Each arm of a six-rotor aircraft ends in a motor that stands on a flat part, above two collars round the arm's tube. Design that part.

Datum: the motor's axis, with x outward along the arm.

- Motor: four M3 threads, 4 mm deep, on a 25 mm circle at 45° to the arm. Its turning shaft ends only 0.35 mm above its mounting face, with a 7 mm circlip just over that end; leave room under both. A smaller motor, on a 19 mm circle in line with and square to the arm, should also fit.
- Collars: flat tops, with M3 bolts at x ±24.5, y ±17 mm.
- Tube: its top is 3 mm below the collars' tops.
- Wires: three of 2.2 mm, side by side at 2.4 mm pitch, rise at x -16 mm.
- Load: 25 N upward and 0.5 N m about the axis.
- The shop routs sheet and stocks no carbon sheet. 1,200 a year.

Everything here lies in one plane, so a routed sheet does the job. Phenolic laminate is the available sheet, and 2.5 mm suffices. Taken as a beam between bolts 49 mm apart, the plate bends by 25 x 49 / 4 = 306 N mm. Its weakest line, through the motor's axis, has 27.6 mm of material left, which gives about 11 MPa.

That thickness also lets an M3 x 6 screw enter the motor by 3.5 mm, short of its 4 mm thread. The heads fit in the 3 mm above the tube.

The plate is 42 mm wide, which leaves 4 mm from each bolt's centre to the edge. A 12 x 6 mm slot passes the three wires. Both motor patterns are drilled 3.2 mm, and an 8 mm hole lies on the axis. The outer end tapers to a nose at x 40 mm, with a slot through it.

The part in CadQuery (millimetres):

```python
"""Motor plate."""

from math import cos, radians, sin
import cadquery as cq

CORNERS = ((1, 1), (-1, 1), (-1, -1), (1, -1))
CLEAR = {2: 2.2, 3: 3.2}  # close clearance holes
MOUNT_X = 24.5
MOUNT_Y = 17
MOUNT_T = 2.5
MOUNT_W = 42
NOSE = 40
LEAD_X = -16  # where the phase wires enter the tube
MOTOR_PCD = 25


def polar(radius, angle):
    return radius * cos(radians(angle)), radius * sin(radians(angle))


def quartered(x, y):
    return [(sx * x, sy * y) for sx, sy in CORNERS]


MOTOR_SCREWS = [polar(MOTOR_PCD / 2, 45 + 90 * k) for k in range(4)]

half, end = MOUNT_W / 2, MOUNT_X + 4.5
outline = [(-end - 2, half), (-end - 2, -half), (end, -half), (NOSE, -11), (NOSE, 11), (end, half)]
plate = (
    cq.Workplane("XY")
    .polyline(outline)
    .close()
    .extrude(MOUNT_T)
    .edges("|Z")
    .filter(lambda e: abs(e.Center().x - end) < 0.1)
    .fillet(6)
    .edges("|Z and <X")
    .fillet(5)
    .edges("|Z and >X")
    .fillet(8)
)
plate = (
    plate.faces(">Z")
    .workplane(origin=(0, 0, 0))
    .pushPoints([(NOSE - 8, 0)])
    .slot2D(19, 7, 90)
    .cutThruAll()
    .pushPoints([(LEAD_X - 0.5, 0)])
    .slot2D(12, 6, 90)
    .cutThruAll()
    .pushPoints([(0, 0)])
    .circle(4)  # room for the motor's circlip
    .cutThruAll()
    .pushPoints([*quartered(MOUNT_X, MOUNT_Y), *MOTOR_SCREWS, *[polar(9.5, 90 * k) for k in range(4)]])
    .circle(CLEAR[3] / 2)  # motors of 25 and 19 pitch
    .cutThruAll()
)

result = plate
```
